Catch dew and stray spills round a hot or cold plate, and lead them to a hose. Everything here except the deck orbits on a 1.5 mm radius. Datum: centre of the heat sink's top face, z up.
- Plate: 90 × 60 mm with a shoulder at z 13, above which 88 × 58 mm rises to z 16. A tube block, 112 × 76 mm, rests on it and must touch nothing else.
- Heat sink: M3 threads at (±52.5, ±34.5).
- Fixed deck above: opening 118.2 × 82.2 mm, underside at z 17. Drips from its edge must be caught at every point of the orbit.
- Sensor board to be kept dry: 28 × 48 mm centred on (62.5, 0), top at z 9.6; screw heads up to z 12 at x 52.5.
- Hose with 6 mm bore, to be fitted from below near (−77, −28).
- 0–100 °C, 150 °C in a fault; 2,000 a year.

It touches the plate, so it has to stand 150 °C for a while and stay stiff: glass-filled PPS, injection moulded with 2 mm walls.

The middle is a raised roof, 116 × 80 mm, with its top at z 15. That is 1 mm under the block, so the block rests only on the plate. The roof's opening is 88.8 × 58.8 mm and is bedded in silicone on the plate's shoulder. Four bosses reach down to the sink, with countersinks for flush M3 screws.

Round the roof runs a gutter, 135 × 95 mm outside, with its brim at z 16, 1 mm below the deck. Even at the end of the orbit its inside reaches 2.9 mm or more under the deck's edge. Its floor falls by 1° toward the left, into a sump with a 6.8 mm spout for the hose. The high end of the gutter passes over the sensor board with about 1 mm to spare and roofs it as far as x 67; the rest of the board lies under the deck. Walls are drafted for a mould that parts at the brim.

The part in OpenSCAD (millimetres):

```openscad
// Plate frame.

$fn = 96;
eps = 0.01;

DRAFT = 1;
DRAIN_AT = [-83, -28];
SPOUT_D = 6.8;  // spout for a hose of 6 mm bore
SPOUT_BORE = 4.4;
SPOUT_L = 10;
PLATE_TOP = [88, 58];
PLATE_TOP_R = 2;
SEAL_GAP = 0.4;
FRAME = [116, 80];
FRAME_R = 5.5;
FRAME_H = 15;
FRAME_BOSS = 7.8;
FRAME_SCREWS = four(FRAME.x / 2 - FRAME_R, FRAME.y / 2 - FRAME_R);
GUTTER = [135, 95];  // it reaches under the deck all round the orbit
GUTTER_R = 10;
GUTTER_Z = 9.6;
GUTTER_H = 16;
GUTTER_FALL = 1;
SUMP = [24, 18];
SUMP_AT = [-72, DRAIN_AT.y];
SPOUT_AT = [-77, DRAIN_AT.y];
SKIN = 2;
CLEAR_3 = 3.4;

function four(x, y) = [for (j = [-1, 1], i = [-1, 1]) [i * x, j * y]];

function grown(size, by) = [size.x + 2 * by, size.y + 2 * by];

// Round pegs from z0 to z1, which narrow by the draft; over lengthens both ends.
module pegs(places, d, z0, z1, draft = 0, over = 0) {
    h = abs(z1 - z0);
    wide = d / 2 + over * tan(draft);
    narrow = d / 2 - (h + over) * tan(draft);
    for (p = places)
        translate([p.x, p.y, min(z0, z1) - over])
            cylinder(h = h + 2 * over,
                     r1 = z1 > z0 ? wide : narrow,
                     r2 = z1 > z0 ? narrow : wide);
}

module holes(places, d, z0, z1, draft = 0) {
    pegs(places, d, z0, z1, draft, eps);
}

// A rounded rectangle from z0 to z1, which narrows by the draft.
module slab(size, r, z0, z1, draft = 0, at = [0, 0], over = 0) {
    translate([at.x, at.y, 0])
        hull()
            pegs(four(size.x / 2 - r, size.y / 2 - r), 2 * r, z0, z1, draft, over);
}

// What lies above the frame's underside, less the inset: a pan that falls toward the sump, round an island.
module gutter_form(inset, over = 0) {
    difference() {
        union() {
            slab(grown(GUTTER, -inset), GUTTER_R - inset, GUTTER_H, 0, DRAFT, over = over);
            slab(grown(SUMP, -inset), 5 - inset, GUTTER_H, 0, DRAFT, SUMP_AT, over);
        }
        translate([0, 0, GUTTER_Z + inset])
            rotate([0, -GUTTER_FALL, 0])
                translate([-100, -100, -50])
                    cube([200, 200, 50]);
        slab(grown(FRAME, inset - SKIN), FRAME_R + inset - SKIN,
             GUTTER_Z - 2, FRAME_H + inset - SKIN, DRAFT);
    }
}

module frame() {
    difference() {
        union() {
            difference() {
                union() {
                    gutter_form(0);
                    pegs([SPOUT_AT], SPOUT_D, GUTTER_Z, GUTTER_Z - SPOUT_L, DRAFT);
                }
                gutter_form(SKIN, eps);
                holes([SPOUT_AT], SPOUT_BORE, GUTTER_Z + SKIN, GUTTER_Z - SPOUT_L, 0.5);
                slab(grown(PLATE_TOP, SEAL_GAP), PLATE_TOP_R + SEAL_GAP,
                     FRAME_H - SKIN, FRAME_H, DRAFT, over = eps);
            }
            pegs(FRAME_SCREWS, FRAME_BOSS, FRAME_H - SKIN + eps, 0, DRAFT);
        }
        holes(FRAME_SCREWS, CLEAR_3 + 0.2, FRAME_H, 0, 0.5);
        holes(FRAME_SCREWS, 6.72, FRAME_H, FRAME_H - 2, 45);  // ISO 10642 M3
    }
}

frame();
```
